A 70 kg benchtop filling machine stands on a rigid steel base. This member runs along each side at the bottom. Datum: x from the machine's front, y inward from the shell's inner face, z up from the member's underside.

- Three mild steel cross bars, 38.1 wide and 12.7 high, butt against it at y 25.4, z 0, centred at x 97, 170 and 556. The machine's feet are under the first and last.
- Four steel posts, 25.4 square, stand on it at x 106, 290, 450 and 540, set 0.5 inward.
- The 1.52 mm shell lies against its outer face. M4 x 6 screws enter at x 122, 256 and 568, z 12.7.
- It carries up to 450 N from above, anywhere between the feet.
- Free length: x 35 to 588.
- Indoors, with oil drips. 400 a year.

The cross bars and posts are mild steel and must become one frame, so this is S235 too, welded and then powder coated with them. A 25.4 mm square tube fills the space between shell and cross bars, and the posts stand on top of it.

With 450 N in the middle of the 459 mm between the feet, the bending moment is 52 N m. With its rounded corners the tube has a section modulus of 1,980 mm³, which keeps that to 26 MPa, and it sags about 0.17 mm.

The shell's screws settle the wall. They reach 4.5 mm past the sheet, so a 4 mm wall gives them a full thread without nuts. The three M4 holes go through the outer wall only, at mid-height, where bending stress is nil. No screw reaches the inner wall, and a hole through it at x 568 would come out across the top edge of the last cross bar, in the line of its weld. As the holes are at mid-height, the same rail serves both sides of the machine: for the second side it is turned over about its length, which brings the holes to the shell again.

The tube is sawn to 516 mm, from x 70 to 586. That covers the outer cross bars and stays 2 mm inside the rear limit.

The model, in FreeCAD:

```python
"""Side rail. x runs from the machine's front; y 0 and z 0 lie on the tube's axis, 12.7 in from the shell's inner face and 12.7 above the underside.

The second figure in SHELL_SCREWS is a height above the bench, and isn't used here.
"""

import FreeCAD as App
import Part
from FreeCAD import Vector

SHELL_SCREWS = [(122, 62.7), (256, 62.7), (568, 62.7)]
TUBE = 25.4
RAIL_WALL = 4
SIDE_RAIL_X = (70, 586)


def square_tube(span, wall):
    """A square tube along x, rounded outside and sharp inside."""
    length = span[1] - span[0]
    outer = Part.makeBox(length, TUBE, TUBE, Vector(span[0], -TUBE / 2, -TUBE / 2))
    outer = outer.makeFillet(wall, [e for e in outer.Edges if e.BoundBox.XLength > length / 2])
    bore = TUBE - 2 * wall
    inner = Part.makeBox(length, bore, bore, Vector(span[0], -bore / 2, -bore / 2))
    return outer.cut(inner)


rail = square_tube(SIDE_RAIL_X, RAIL_WALL)

# outer wall only: the cross bars are welded to the inner one
holes = [Part.makeCylinder(4 / 2, TUBE / 2, Vector(x, -TUBE / 2, 0), Vector(0, 1, 0)) for x, _ in SHELL_SCREWS]
rail = rail.cut(holes)

result = rail
Part.show(result)
```
